While sections of a telescope's tube are off, the tube is out of balance and must be locked to its frame without play. A bolt in the frame is run into a bush in a wheel on the tube. Design the bolt.

- Frame lug: 20 mm thick, tapped M20 right through.
- Wheel face: 13 mm beyond the lug's inner face. Screw heads 4.4 mm high stand on it and pass the bolt as the wheel turns.
- Bush: tapered bore, 1 in 10 on the diameter, 15.9 mm at its mouth and 25 mm deep.
- A standard M20 nut, 18 mm high, locks the bolt on the lug's outer face.
- The out-of-balance, 1.0 kN m, acts at 288 mm radius: 3.5 kN across the bolt.
- When parked, the bolt stays in the lug, clear of the turning wheel.
- Worked by hand with a spanner, in a damp, unheated building. One is needed.

A plain pin needs clearance to go in, and the tube would rock by that much. So the nose has the bush's own taper: 14.8 mm at the tip and 16 mm after 12 mm. It seats 11 mm deep, with the shoulder still 1 mm off the wheel, so the taper always closes first.

The load acts about 18.5 mm from the lug: 3.5 kN × 18.5 mm = 65 N m, or about 140 MPa at the thread's root. 42CrMo4 takes that easily and stands up to repeated seating.

The bolt is 70 mm long under a 30 mm hexagon. Seated, that leaves 26 mm outside the lug for the 18 mm nut. Backed off by 20 mm, its tip is 9 mm clear of the wheel's face and 4.6 mm clear of the screw heads. Nose and thread are turned in one chucking so that they share an axis. A 5 mm relief under the head lets the thread run out, and the hexagon is milled.

The part in CadQuery (millimetres):

```python
"""Dec stow bolt."""

import math
import cadquery as cq

DEC_STOW_L = 70
DEC_STOW_RELIEF = 5
NOSE_D = 16
NOSE_L = 12
NOSE_TAPER = 0.1
TAP_DRILL = {3: 2.5, 4: 3.3, 5: 4.2, 6: 5, 8: 6.8, 10: 8.5, 12: 10.2, 16: 14, 20: 17.5, 24: 21}
HEXAGON = {5: (8, 3.5, 4.7), 6: (10, 4, 5.2), 8: (13, 5.3, 6.8), 12: (18, 7.5, 10.8), 16: (24, 10, 14.8), 20: (30, 12.5, 18), 24: (36, 15, 21.5)}


def stow_bolt_blank():
    """The shank below the head, with its tapered nose and thread relief."""
    tip, root = -DEC_STOW_L, TAP_DRILL[20] / 2 - 0.5
    nose_r = (NOSE_D - NOSE_TAPER * NOSE_L) / 2
    section = [
        (0, tip),
        (nose_r - 1, tip),
        (nose_r + NOSE_TAPER / 2, tip + 1),
        (NOSE_D / 2, tip + NOSE_L),
        (10 - 1.5, tip + NOSE_L),
        (10, tip + NOSE_L + 1.5),
        (10, -DEC_STOW_RELIEF),
        (root, -DEC_STOW_RELIEF),
        (root, 0),
        (0, 0),
    ]
    return cq.Workplane("XZ").polyline(section).close().revolve(360, (0, 0, 0), (0, 1, 0))


across, head_t = HEXAGON[20][:2]
head = cq.Workplane("XY").polygon(6, across / math.cos(math.radians(30))).extrude(head_t)

result = stow_bolt_blank().union(head)
```
